This is the middle finger's first segment in a powered prosthetic hand. Datum is the knuckle pin; Z runs along the segment, Y to its back, X across.

- Knuckle: 3 mm pin in an 8 mm wide block with a head of 7 mm radius. Two 4.5 mm bushes, 4 mm long, have 7.5 x 0.75 mm flanges facing the block.
- Middle joint: Z 45.5, same pin and flanges, bushes 3 mm long, round a 4 mm wide fork. The outer segment's flat foot lies 5.1 mm beyond the pin, and tips back 9° when the finger is wide open.
- Drive pin: 2.52 x 16 mm at Y 6.7, Z -6.0, pushed with up to 410 N, and once with 900 N in an overload, by two links, 1.2 mm thick and 4.4 mm wide, at X ±4.7.
- A 1.2 mm coupling link swings in the mid-plane, from Y 3.8, Z 3.3 to Y -3.9, Z 47.8.
- Its return spring, 3.6 mm across and 26 mm long, stands at Y 5.8, Z 14.3, leaning 10° toward the palm. A lug on the link bears on its far end, shortens it by 7 mm as the finger closes, and sways up to 0.7 mm.
- Knuckle travel 86°; next finger 18 mm away.
- 200 a year.

Most of this piece is room for other parts: a slot for the block, two for the drive links, one for the coupling link and a leaning spring bore that widens toward its far end. A cutter would need many set-ups and a mould many slides. Sintering in PA12 makes it at once, with at least 0.25 mm of play beside moving parts. Bush seats and drive eye are then reamed in line.

The drive pin decides the strength. Outside each link it has 2.15 mm of eye before the lead-in, so 410 / (2.52 x 4.3) = 38 MPa. That is high for nylon, so a 7.2 mm boss surrounds the pin, and a saddle backs it between the links. The overload brings 83 MPa, which is to be tested.

The bush flanges lie inside, where block and fork keep them from working out. The segment is 16.4 mm wide at the knuckle, inside the finger pitch, and narrows to 12.6 mm at the middle joint. Its palm side is flattened, with blended edges.

CAD program (build123d, mm):

```python
"""Long finger segment."""

import math
from typing import NamedTuple
from build123d import *

class Segment(NamedTuple):
    length: float  # knuckle pin to middle pin
    opens: float
    spring: str  # that lies in it


class Spring(NamedTuple):
    wire: float
    coils: int
    free: float
    fitted: float


SEGMENTS = {"Long": Segment(45.5, 7, "Return spring"), "Medium": Segment(42.5, 7, "Return spring"), "Short": Segment(32.5, 12, "Short return spring")}
KNUCKLE_POSE = 14  # degrees that the segment leans toward the palm from its block; ANCHOR, fork_pin, coupling_frame and spring_seat are in the block's axes
ROOT_W, ROOT_R = 16.4, 7.3  # first segment at the knuckle
NECK_W, NECK_R = 12.6, 4.6  # and at the middle joint
SEAM = 5.1  # middle pin to the outer segment's foot
SLOT_L, SLOT_BACK = 10, 4.2  # the fork's slot, below and behind the middle pin
BLOCK_W, HEAD_R = 8, 7
FORK_W = 4
ANCHOR, FORK_PIN = (5, 55), (4.5, 150)  # radius and angle of the coupling link's pins
LINK_T = 1.2
SPRINGS = {  # they open the fingers, and stay under 35% of the wire's strength through 7 mm of stroke
    "Return spring": Spring(0.45, 32, 38, 26),  # 4.2 to 6.6 N
    "Short return spring": Spring(0.4, 24, 29, 19),  # 2.7 to 4.6 N
}
SPRING_D = 3.6
SPRING_V = -3.9
LUG_FACE = 8.6
BUSH_D = 4.5
BUSH_FLANGE = 7.5
BUSH_FLANGE_T = 0.75
SIDE = 0.1
PRINT_GAP = 0.25
LEAD_IN = 0.3
BUSH_SEAT = BUSH_D
CRANK_EYE = 2.56
CRANK_R = 9
CRANK_OPEN = -35
CRANK_BOSS = 3.6
DRIVE_LINK_W = 4.4
SIDES = (1, -1)
LINK_X = BLOCK_W / 2 + SIDE + LINK_T / 2


def polar(radius, degrees):
    return radius * math.cos(math.radians(degrees)), radius * math.sin(math.radians(degrees))


def box(x, y, z):
    """A block between pairs of coordinates; one number is a width about zero."""
    spans = [sorted(v) if isinstance(v, tuple) else (-v / 2, v / 2) for v in (x, y, z)]
    return Solid.make_box(*(b - a for a, b in spans), Plane(origin=tuple(a for a, _ in spans)))


def rod(d, start, end):
    way = Vector(end) - Vector(start)
    return Solid.make_cylinder(d / 2, way.length, Plane(origin=start, z_dir=way))


def seat(d, start, end, both=False):
    """A bore with a lead-in at its start, or at both ends."""
    way, mouth = Vector(end) - Vector(start), d + 2 * LEAD_IN
    far = [(d, way.length - LEAD_IN), (mouth, way.length)] if both else [(d, way.length)]
    return Plane(origin=start, z_dir=way) * Solid.revolve(half_section((0, 0), (mouth, 0), (d, LEAD_IN), *far, (0, way.length)), 360, Axis.Z)


def pin_seat(d, width, y=0, z=0):
    return seat(d, (-width / 2, y, z), (width / 2, y, z), both=True)


def outline(*corners):
    """The face inside a band laid anticlockwise round (u, v, radius); a negative radius is hollow, none is sharp."""
    corners = [(Vector(c[0], c[1]), c[2] if len(c) > 2 else 0) for c in corners]
    lines = []
    for (a, ra), (b, rb) in zip(corners, corners[1:] + corners[:1]):
        heading = math.atan2((b - a).Y, (b - a).X) + math.asin((ra - rb) / (b - a).length)
        out = Vector(math.sin(heading), -math.cos(heading))
        lines.append((a + out * ra, b + out * rb))
    edges = []
    for (a, b), (c, _) in zip(lines, lines[1:] + lines[:1]):
        edges.append(Edge.make_line(a, b))
        if (c - b).length > 1e-6:
            edges.append(Edge.make_tangent_arc(b, b - a, c))
    return Face(Wire(edges))


def half_section(*points):
    """The face that is revolved about Z, from (diameter, z) points."""
    return Face(Wire.make_polygon([(d / 2, 0, z) for d, z in points]))


def section(z, x0, x1, y0, y1, front, back):
    """A closed outline at height z; a fullness of 2 is an ellipse, 4 nearly square."""
    points = []
    for step in range(24):
        c, s = polar(1, 60 + 15 * step)
        n = back if s > 0 else front
        r = (abs(c) ** n + abs(s) ** n) ** (-1 / n)
        points.append(Vector((x0 + x1 + (x1 - x0) * r * c) / 2, (y0 + y1 + (y1 - y0) * r * s) / 2, z))
    return Wire([Edge.make_spline(points, periodic=True, parameters=list(range(25)))])


def dome(row, depth):
    """Rows that close an end over depth."""
    z, x0, x1, y0, y1, *fullness = row
    x, y = (x0 + x1) / 2, (y0 + y1) / 2
    turns = [polar(1, angle) for angle in range(6, 91, 14)]
    return [(z + depth * (1 - c), x + (x0 - x) * s, x + (x1 - x) * s, y + (y0 - y) * s, y + (y1 - y) * s, *fullness) for c, s in turns]


def even(rows, count):
    """Rows at even steps, on curves that pass through the given ones without overshoot."""
    steps = [math.hypot(b[0] - a[0], max(abs(v - u) for u, v in zip(a[1:5], b[1:5]))) for a, b in zip(rows, rows[1:])]
    rates = [[(v - u) / h for u, v in zip(a, b)] for a, b, h in zip(rows, rows[1:], steps)]
    slopes = [rates[0], *([2 * p * q / (p + q) if p * q > 0 else 0 for p, q in zip(a, b)] for a, b in zip(rates, rates[1:])), rates[-1]]
    out = []
    for i in range(count):
        s, k = i * sum(steps) / (count - 1), 0
        while k < len(steps) - 1 and s > steps[k]:
            s, k = s - steps[k], k + 1
        t, h = s / steps[k], steps[k]
        out.append([(1 + 2 * t) * (1 - t) ** 2 * a + t * (1 - t) ** 2 * h * p + t * t * (3 - 2 * t) * b + t * t * (t - 1) * h * q
                    for a, b, p, q in zip(rows[k], rows[k + 1], slopes[k], slopes[k + 1])])
    return out


def body(rows, count, wall=0, start=0, end=0):
    """A smooth solid through rows, wall inside them; start and end are the depths of domed ends."""
    def slope(k, i):
        a, b = rows[max(k - 1, 0)], rows[min(k + 1, len(rows) - 1)]
        return min(abs((b[i] - a[i]) / (b[0] - a[0])), 1.5)

    rows = [(r[0], *(r[i] + wall * math.hypot(1, slope(k, i)) * (1 if i % 2 else -1) for i in range(1, 5)), *r[5:]) for k, r in enumerate(rows)]
    if start:
        rows = dome((rows[0][0] + wall, *rows[0][1:]), start - wall) + rows[1:]
    if end:
        rows = rows[:-1] + dome((rows[-1][0] - wall, *rows[-1][1:]), wall - end)[::-1]
    return Solid.make_loft([section(*r) for r in even(rows, count)])


def first_body(size):
    length, root, neck = SEGMENTS[size].length, ROOT_W / 2, NECK_W / 2
    return body([(-11, -root, root, -ROOT_R, 9.3, 4, 4),
                 (3, -root, root, -ROOT_R, 9.3, 3, 3.8),
                 (length / 2, -7.1, 7.1, -5.8, 9, 4.4, 3),
                 (length - 5, -neck, neck, -NECK_R - 0.1, 8, 4.2, 2.7),
                 (length + 7, -neck + 0.2, neck - 0.2, -NECK_R, 7.4, 3.6, 2.6)], 12)  # flat toward the palm, with blended edges


def fork_pin(size):
    """Where the coupling link meets the fork, from the knuckle pin."""
    return (Vector(0, SEGMENTS[size].length) + Vector(polar(*FORK_PIN))).rotate(Axis.Z, KNUCKLE_POSE)


def coupling_length(size):
    return (fork_pin(size) - Vector(polar(*ANCHOR))).length


def middle_turn(size, knuckle):
    """Degrees by which the middle joint follows a turn of the knuckle."""
    to_anchor = Vector(polar(ANCHOR[0], ANCHOR[1] - KNUCKLE_POSE - knuckle)) - Vector(0, SEGMENTS[size].length)
    spread = math.acos((to_anchor.length**2 + FORK_PIN[0] ** 2 - coupling_length(size) ** 2) / (2 * to_anchor.length * FORK_PIN[0]))
    return math.degrees(math.atan2(to_anchor.Y, to_anchor.X) - spread) + 360 - FORK_PIN[1]


def across(x, y=0, z=0, way=1, turn=0):
    """A place whose Z runs along X, as pins and links lie."""
    return Plane(origin=(x, y, z), x_dir=(0, *polar(1, turn)), z_dir=(way, 0, 0)).location


def link_place(start, end, x):
    way = Vector(end) - Vector(start)
    return across(x - LINK_T / 2, *tuple(start)[:2], turn=math.degrees(math.atan2(way.Y, way.X)))


def coupling_frame(size):
    """The coupling link's place, from the knuckle pin."""
    return link_place(polar(*ANCHOR), fork_pin(size), 0)


def spring_length(size):
    return SPRINGS[SEGMENTS[size].spring].fitted


def spring_seat(size):
    """The return spring's seat in the first segment, from the knuckle pin; Z runs along the coupling link."""
    return coupling_frame(size) * Pos(coupling_length(size) - LUG_FACE - spring_length(size), SPRING_V, LINK_T / 2) * Rot(0, 90, 0)


def crank_eye(size):
    return polar(CRANK_R, CRANK_OPEN + SEGMENTS[size].opens - KNUCKLE_POSE)


def make_first_segment(size):
    length, opens, _ = SEGMENTS[size]
    y, z = crank = crank_eye(size)
    c, s = polar(1, -middle_turn(size, -opens))
    heel = length + (SEAM - 0.2 - 12 * s) / c  # the outer segment closes the seam when the finger is open
    flange, eye, pocket = SIDE + BUSH_FLANGE_T, DRIVE_LINK_W / 2 + PRINT_GAP, SPRING_D / 2 + PRINT_GAP
    spring, fitted = Plane(Rot(-KNUCKLE_POSE, 0, 0) * spring_seat(size)), spring_length(size)
    with BuildPart() as segment:
        add(first_body(size))
        with BuildSketch(Plane.YZ):
            add(outline((0, 0, ROOT_R - 0.2), (*crank, CRANK_BOSS - 0.2), (12, -3), (12, heel), (0, length, NECK_R - 0.1), (-10, length / 2)))
        extrude(amount=ROOT_W, both=True, mode=Mode.INTERSECT)
        add(rod(2 * CRANK_BOSS, (-8, y, z), (8, y, z)))  # holds the crank pin beside the drive links, and saddles it between them
        with BuildSketch(Plane.YZ):  # room for the block's head and wall
            add(outline((-12, 7.7), (-12, -12), (12, -12), (12, z - 1), (y, z - 1), (y + 0.6, z + 0.7), (y - 0.2, z + 1.6), (0, 0, HEAD_R + 0.4)))
        extrude(amount=BLOCK_W / 2 + PRINT_GAP, both=True, mode=Mode.SUBTRACT)
        with BuildSketch(*(Plane.YZ.offset(way * LINK_X) for way in SIDES)):  # for the drive links
            add(outline((-12, -12), (y + eye, -12), (*crank, eye), (-12, -3.8)))
        extrude(amount=LINK_T / 2 + PRINT_GAP, both=True, mode=Mode.SUBTRACT)
        with BuildSketch(Plane.YZ):  # for the coupling link
            add(outline((-1.8, 3), (6.6, 3), (4.9, 11), (0.8, length - SLOT_L + 1), (-4.3, length - SLOT_L + 1)))
        extrude(amount=LINK_T, both=True, mode=Mode.SUBTRACT)
        for along, sway in ((0, 0), (fitted - 9, 0), (fitted - 6, 0.7), (fitted + 1, 0.7)):  # a bore guides the spring, and widens where the link's lug sways
            with BuildSketch(spring.offset(along)):
                RectangleRounded(2 * pocket, 2 * (pocket + sway), pocket - 0.2)
        loft(ruled=True, mode=Mode.SUBTRACT)
        add(box(FORK_W + 2 * PRINT_GAP, (-10, SLOT_BACK), (length - SLOT_L, length + 10)), mode=Mode.SUBTRACT)
        # The bushes' flanges lie inside, where block and fork shut them in.
        add(box(FORK_W + 2 * flange, (-10, SLOT_BACK), (length - SLOT_BACK, length + 10)), mode=Mode.SUBTRACT)
        add(rod(BUSH_FLANGE + 2 * PRINT_GAP, (-BLOCK_W / 2 - flange, 0, 0), (BLOCK_W / 2 + flange, 0, 0)), mode=Mode.SUBTRACT)
        for inside, level in ((BLOCK_W / 2 + flange, 0), (FORK_W / 2 + flange, length)):
            add([seat(BUSH_SEAT, (way * inside, 0, level), (way * ROOT_W, 0, level)) for way in SIDES], mode=Mode.SUBTRACT)
        add(pin_seat(CRANK_EYE, 16, y, z), mode=Mode.SUBTRACT)
        with BuildSketch(Plane.YZ):  # way in for the anchor pin
            with Locations(polar(ANCHOR[0], ANCHOR[1] - KNUCKLE_POSE)):
                Circle(1.2)
        extrude(amount=-ROOT_W, mode=Mode.SUBTRACT)
    return segment.part


result = [make_first_segment(size) for size in SEGMENTS if size == 'Long'][0]
```
